Lower half of a hinged box for 100 microscope slides. Datum: centre of the plan at bench level, y to the rear, z up.

- **Slides:** two rows of 50 on their long edges, 75 to 76.2 x 25 to 26 x 1 to 1.2 mm, on 1 mm liners. Underside of the lid's card: z = 30.75.
- **Liners:** 200 x 69.5 mm per row.
- **Lid:** rim 208 x 162 mm at z = 20, wall 1.5 mm.
- **Hinge:** axis y = 84.5, z = 20. Lid knuckles, 6.5 mm across, at x = ±64.7 to ±79.7. Coiled pins 2 x 18 mm, 2 mm holes, pressed in from outside to x = ±74.
- **Lid's latch hook:** 26 mm long about x = 18.3, edge 0.5 mm before the front wall and 1.57 mm below the rim, top face at 40 degrees. Free space above it: out to 1.5 mm before the wall.
- **Box below:** 0.7 mm deep seats at the corners of its 208 x 162 mm lid, open to the outside, 17.3 mm long, inner edges 1.9 mm inside that outline.
- **Loads:** 40 N stacked, 20 N at the thumbs.
- Wiped with ethanol; -20 to 60 °C; 50,000 a year.

So many fine grooves at this volume call for an injection moulding. ABS shrinks little and lets the front wall flex at the latch.

Four combs of 51 ribs at 3.92 mm pitch make the places. Grooves are 1.8 mm wide at the floor and 2.05 mm at the top, with 77.2 mm or more between their bottoms, so the largest slide drops in freely. The rib tips leave 70.3 mm for the liners. With the floor at 2.8 mm, a 26 mm slide clears the card by 0.95 mm.

A lip inside the lid's wall has 0.3 mm of play. The knuckles start at x = ±80, 0.3 mm outside the lid's, and grip each pin over about 11 mm. Their outer 3 mm is opened to 2.4 mm to start the pin.

The catch is 23 mm long and stands out 1.3 mm, so it overlaps the hook by 0.8 mm. Its underside has the hook's 40-degree slope, which lets it cam off. A thumb rib beside it takes the push. Feet 1 mm high stand in the seats and keep the floor 0.3 mm off the lid below.

The part in CadQuery (millimetres):

```python
"""Base."""

from math import radians, tan
import cadquery as cq

LENGTH, WIDTH, CORNER = 208, 162, 3
DRAFT, SLOT_DRAFT, END_DRAFT = 1, 0.5, 5
PLAY, LONG_PLAY = 0.2, 0.3  # at small fits, and at those that span the box
EDGE = 0.4  # broken edges, and how far a feature is rooted in its wall
INSIDE_R, INSIDE_CORNER = 0.8, 1.2
RIM = 20
WALL, FLOOR = 2.5, 1.8
LIP_W, LIP_H, LIP_LEAD = 0.7, 1, 10
FOOT_L, FOOT_W, FOOT_H, FOOT_SLOPE = 17, 1.3, 1, 45
FLOOR_TOP = FOOT_H + FLOOR
DIVIDER_T, DIVIDER_TOP = 2, 16.2
PADS, PAD_L, PAD_H, PAD_PITCH = 7, 21, 0.4, 35.3
SLOTS, COMB_L = 50, 196
PITCH = COMB_L / SLOTS
RIB_T, RIB_DEPTH, RIB_KNEE, RIB_TOP, RIB_R = 2.1, 3.5, 9, 16, 0.5
KNUCKLE_D, KNUCKLE_L = 6.5, 15
HINGE_BACK, HINGE_X = 3.5, 80
HINGE = (0, WIDTH / 2 + HINGE_BACK, RIM)
LID_HINGE_X = HINGE_X - LONG_PLAY
NOTCH_L = 16
NOTCH_DEPTH = 3.5
DIMPLE_R, DIMPLE_DEPTH, DIMPLE_ANGLE = 7, 0.5, 30
HOLE_D, BLIND_L = 2, 6.2  # ISO 8751 hole, 2 H12
ENTRY_D, ENTRY_L = 2.4, 3  # the base's knuckles are open at the outer end, where the pins go in
PIN_X = HINGE_X + KNUCKLE_L - ENTRY_L
THUMB_L, THUMB_OUT, THUMB_T = 36, 3.3, 1.2
CATCH_L, CATCH_OUT, CATCH_NOSE = 23, 1.3, 0.9
LATCH_X = THUMB_L / 2 + LONG_PLAY
LAND = 0.5
LEAD_IN = 45
HOLD_SLOPE = 40


def outline(z, inset=0):
    """The box's plan at a height, set in from the rim."""
    plan = (
        cq.Sketch()
        .rect(LENGTH - 2 * inset, WIDTH - 2 * inset)
        .vertices()
        .fillet(max(CORNER - inset, INSIDE_CORNER))
    )
    return cq.Workplane("XY", origin=(0, 0, z)).placeSketch(plan)


def front_section(z):
    """A plane through the latch's middle: x out from the front wall, y up from the height z."""
    return cq.Plane(origin=(LATCH_X, -WIDTH / 2, z), xDir=(0, -1, 0), normal=(-1, 0, 0))


def lean(height, angle=DRAFT):
    """How far a slanted face moves sideways over a height."""
    return height * tan(radians(angle))


def trapezoid(width, low, high, angle):
    """The corners of a trapezoid of a given width at its low side, its flanks leaning in by an angle."""
    top = width - 2 * lean(high - low, angle)
    return [(-width / 2, low), (width / 2, low), (top / 2, high), (-top / 2, high)]


def both_sides(shape):
    return shape.mirror("YZ", union=True)


def drafted_end(shape, x):
    """The shape with its end at x drafted both ways from the parting at z = 0."""
    reach = KNUCKLE_D
    end = x - lean(reach, END_DRAFT)
    keep = (
        cq.Workplane("XZ")
        .polyline([(-reach, -reach), (end, -reach), (x, 0), (end, reach), (-reach, reach)])
        .close()
        .extrude(reach, both=True)
    )
    return shape.intersect(keep)


def rib():
    """One rib of a comb, standing out along +y from a wall at y = 0."""
    flanks = (
        cq.Workplane("XZ")
        .polyline(trapezoid(RIB_T, FLOOR_TOP, RIM, SLOT_DRAFT))
        .close()
        .extrude(2 * RIB_DEPTH, both=True)
    )
    return (
        cq.Workplane("YZ")
        .moveTo(-EDGE, RIB_TOP)
        .lineTo(-EDGE, FLOOR_TOP)
        .lineTo(RIB_DEPTH + lean(RIB_KNEE - FLOOR_TOP), FLOOR_TOP)
        .lineTo(RIB_DEPTH, RIB_KNEE)
        .tangentArcPoint((-EDGE, RIB_TOP), relative=False)
        .close()
        .extrude(RIB_T, both=True)
        .intersect(flanks)
        .edges("not (|X or |Y)")
        .filter(lambda e: e.Center().y > 0)
        .fillet(RIB_R)
    )


def knuckle():
    """A barrel along +x from its square bearing face, with its web to the wall below the axis and a dimple above."""
    r = KNUCKLE_D / 2
    dimple = (
        cq.Workplane("XY")
        .sphere(DIMPLE_R)
        .translate((KNUCKLE_L / 2, DIMPLE_DEPTH - r - DIMPLE_R, 0))
        .rotate((0, 0, 0), (1, 0, 0), -DIMPLE_ANGLE)
    )
    web = (
        cq.Workplane("XY")
        .box(KNUCKLE_L, HINGE_BACK + EDGE, r, centered=False)
        .translate((0, -HINGE_BACK - EDGE, -r))
    )
    barrel = cq.Workplane("YZ").circle(r).extrude(KNUCKLE_L).cut(dimple).union(web)
    return drafted_end(barrel, KNUCKLE_L)


def notch(start, length):
    """The room for a knuckle in the other shell's rear wall, below a rim at z = 0."""
    bottom = length - 2 * lean(NOTCH_DEPTH, END_DRAFT)
    return (
        cq.Workplane("XZ", origin=(start + length / 2, 0, 0))
        .polyline(trapezoid(bottom, -NOTCH_DEPTH, LIP_H, -END_DRAFT))
        .close()
        .extrude(2 * HINGE_BACK)
        .edges("|Y")
        .edges("<Z")
        .fillet(INSIDE_R)
    )


def pin_hole():
    """The right hinge's hole: through the base's knuckle, whose longer grip holds the pin, and blind in the lid's, which turns on it."""
    start = cq.Workplane("YZ", origin=(PIN_X, 0, 0))
    grip = start.circle(HOLE_D / 2).extrude(LID_HINGE_X - BLIND_L - PIN_X)
    entry = cq.Workplane("YZ", origin=(PIN_X, 0, 0)).circle(ENTRY_D / 2).extrude(LENGTH / 2 - PIN_X)
    return grip.union(entry)


foot_inset = lean(RIM - FOOT_H) + FOOT_W
base = outline(RIM).extrude(-RIM, taper=DRAFT)

# L-shaped feet at the corners
base = base.cut(outline(0, foot_inset).extrude(FOOT_H, taper=DRAFT))
for plane, side in (("XZ", LENGTH), ("YZ", WIDTH)):
    gap = (
        cq.Workplane(plane)
        .polyline(trapezoid(side - 2 * (FOOT_L - FOOT_H), 0, FOOT_H, 90 - FOOT_SLOPE))
        .close()
        .extrude(LENGTH, both=True)
    )
    base = base.cut(gap)

# Dust lip
base = base.union(outline(RIM, WALL - LIP_W).extrude(LIP_H, taper=LIP_LEAD))
base = base.cut(outline(RIM + LIP_H, WALL).extrude(FLOOR_TOP - RIM - LIP_H, taper=SLOT_DRAFT))

# Divider with its pads
height = DIVIDER_TOP - FLOOR_TOP
divider = (
    cq.Workplane("YZ")
    .polyline(trapezoid(DIVIDER_T + 2 * lean(height, SLOT_DRAFT), FLOOR_TOP, DIVIDER_TOP, SLOT_DRAFT))
    .close()
    .extrude((LENGTH - WALL) / 2, both=True)
)
base = (
    base.union(divider)
    .edges(cq.selectors.BoxSelector((-LENGTH, -WIDTH, FLOOR_TOP - PLAY), (LENGTH, WIDTH, FLOOR_TOP + PLAY)))
    .fillet(INSIDE_R)
)
pads = (
    cq.Workplane("XY", origin=(0, 0, DIVIDER_TOP))
    .rarray(PAD_PITCH, 1, PADS, 1)
    .rect(PAD_L, DIVIDER_T)
    .extrude(PAD_H)
    .intersect(cq.Workplane("XY").box(LENGTH - WALL, WIDTH, 2 * RIM))
)
base = base.union(pads)

# Hinge knuckles, their pin holes, and notches for the lid's knuckles
base = (
    base.cut(both_sides(notch(HINGE_X - NOTCH_L, NOTCH_L)).translate(HINGE))
    .union(both_sides(knuckle().translate((HINGE_X, 0, 0))).translate(HINGE))
    .cut(both_sides(pin_hole()).translate(HINGE))
)

# Thumb rib and catch
thumb = (
    cq.Workplane("XY", origin=(-LATCH_X, (EDGE - THUMB_OUT - WIDTH) / 2, RIM))
    .placeSketch(cq.Sketch().rect(THUMB_L, THUMB_OUT + EDGE).vertices("<Y").fillet(INSIDE_R))
    .extrude(-THUMB_T, taper=DRAFT)
)
catch = (
    cq.Workplane(front_section(RIM))
    .polyline([
        (-EDGE, 0),
        (-EDGE, -CATCH_NOSE - lean(CATCH_OUT + EDGE, HOLD_SLOPE)),
        (CATCH_OUT, -CATCH_NOSE),
        (CATCH_OUT, LAND - CATCH_NOSE),
        (CATCH_OUT - lean(CATCH_NOSE - LAND, LEAD_IN), 0),
    ])
    .close()
    .extrude(CATCH_L / 2, both=True)
)
base = base.union(thumb).union(catch)

# Four combs
one_rib = rib().val()
combs = (
    cq.Workplane("XY")
    .pushPoints([
        ((i - SLOTS / 2) * PITCH, y)
        for y in (WALL - WIDTH / 2, DIVIDER_T / 2)
        for i in range(SLOTS + 1)
    ])
    .eachpoint(lambda loc: one_rib.moved(loc))
)
base = base.union(combs).union(combs.rotate((0, 0, 0), (0, 0, 1), 180))

result = base
```
